- The piece closes a drone's tailplane from below and gives it its shape.
- Origin: leading edge on the centre line; distances aft and to the side, mm.
- Section: chord 178, constant, bulging 12.5 below the chord plane. The upper skin is bonded to it there.
- Corner fairings continue the surface from 255 either side.
- Bonded ribs: 72 and 215 either side. A spar at 42 aft carries the bending.
- Elevator: 215 either side, hinge 130 aft in the chord plane, nose radius 6.8, moves ±20°.
- Servo: outboard of the right-hand rib at 215, shaft 71 aft. It reaches 30 outboard, 15.5 forward and 29.5 aft of the shaft. It must come out downward, and its screws are driven from the rib's inboard side. Its arm, just inboard of the rib, reaches 25.5 down from the shaft and out through the skin.
- Servo cover: bedded in silicone on the skin's outside, lapping the servo's opening by 4 all round.
- Air load about 0.8 kPa; −20 to +45 °C. 300 a year.

The spar takes the bending, so 1 mm polycarbonate sheet is enough to hold the curve between ribs no more than 143 mm apart. It is formed in a female mould, which keeps the outside accurate, and then trimmed. The 510 mm wide tray is only 12.5 mm deep and open upward, so it releases freely. Its edge stops 0.09 mm below the chord plane for the glue.

The elevator's opening spans 430 mm and begins 4 mm ahead of the hinge. The skin therefore covers part of the elevator's round nose and keeps the gap small. The opening runs out through the trailing edge, leaving a 40 mm strip at each end.

On the right, a 58 × 50 mm window lets the servo out. It leaves about 2.5 mm fore and aft of the servo, 6 mm outboard, and 22 mm inboard of the rib for a 1.5 mm hex key, whose short leg is about 15 mm. A straight screwdriver doesn't fit there. Its corners have a 4 mm radius against cracking.

CAD program (CadQuery, mm):

```python
"""Tailplane lower skin.

x points left from the centre line, y aft and z up from the chord plane. The leading edge is at y = 1618.
"""

import math
import cadquery as cq

SKIN_BOND = 0.18
BUTT = SKIN_BOND / 2  # each of two skins that meet edge to edge ends short of their parting plane
SKIN = 1
LINK = 59
SERVO_WELL = ((-36, 22), (-18, 32))
TAIL_Y = (1618, 1796)
TAIL_HALF = 255
TAIL_HEIGHT = 12.5
ELEVATOR_HALF = 215
ELEVATOR_HINGE = (1748, 0)


def room(x, y, z):
    return cq.Workplane("XY", origin=(x[0], y[0], z[0])).box(x[1] - x[0], y[1] - y[0], z[1] - z[0], centered=False)


def aerofoil(lead, trail, height, inset=0):
    """One surface of a NACA four-digit section, as points from the leading edge aft."""
    def outer(u):
        s = u * u
        return cq.Vector(lead + s * (trail - lead), 10 * abs(height) * (0.2969 * u - 0.126 * s - 0.3516 * s ** 2 + 0.2843 * s ** 3 - 0.1036 * s ** 4))

    def inner(u):
        along = (outer(u + 1e-5) - outer(u - 1e-5)).normalized()
        return outer(u) + cq.Vector(along.y, -along.x) * inset

    ends = []
    for out in (0, 1):
        within = 0.55
        for _ in range(30):
            u = (within + out) / 2
            within, out = (u, out) if inner(u).y > 0 else (within, u)
        ends.append(out)
    points = [inner(ends[0] + (ends[1] - ends[0]) * k / 12) for k in range(13)]
    return [(p.x, math.copysign(p.y, height) * (0 < k < 12)) for k, p in enumerate(points)]


def tailplane(side, inset=0):
    points = aerofoil(*TAIL_Y, side * TAIL_HEIGHT, inset)
    return (
        cq.Workplane("YZ")
        .workplane(offset=-TAIL_HALF - 20)
        .spline(points, parameters=list(range(len(points))))
        .close()
        .extrude(2 * TAIL_HALF + 40)
    )


def window(u, v, radius):
    return room(u, v, (-300, 300)).edges("|Z").fillet(radius)


def servo_well(x, hinge):
    """The servo lies a link's length ahead of the hinge."""
    return [(at + low, at + high) for at, (low, high) in zip((x, hinge[0] - LINK), SERVO_WELL)]


outer = tailplane(-1)
inner = tailplane(-1, SKIN)
keep = room((-TAIL_HALF, TAIL_HALF), (TAIL_Y[0] - 50, TAIL_Y[1] + 50), (-50, -BUTT))
elevator = window((-ELEVATOR_HALF, ELEVATOR_HALF), (ELEVATOR_HINGE[0] - 4, ELEVATOR_HINGE[0] + 70), 2.2)
servo = window(*servo_well(-ELEVATOR_HALF, ELEVATOR_HINGE), 4)

result = outer.intersect(keep).cut(inner).cut(elevator).cut(servo)
```
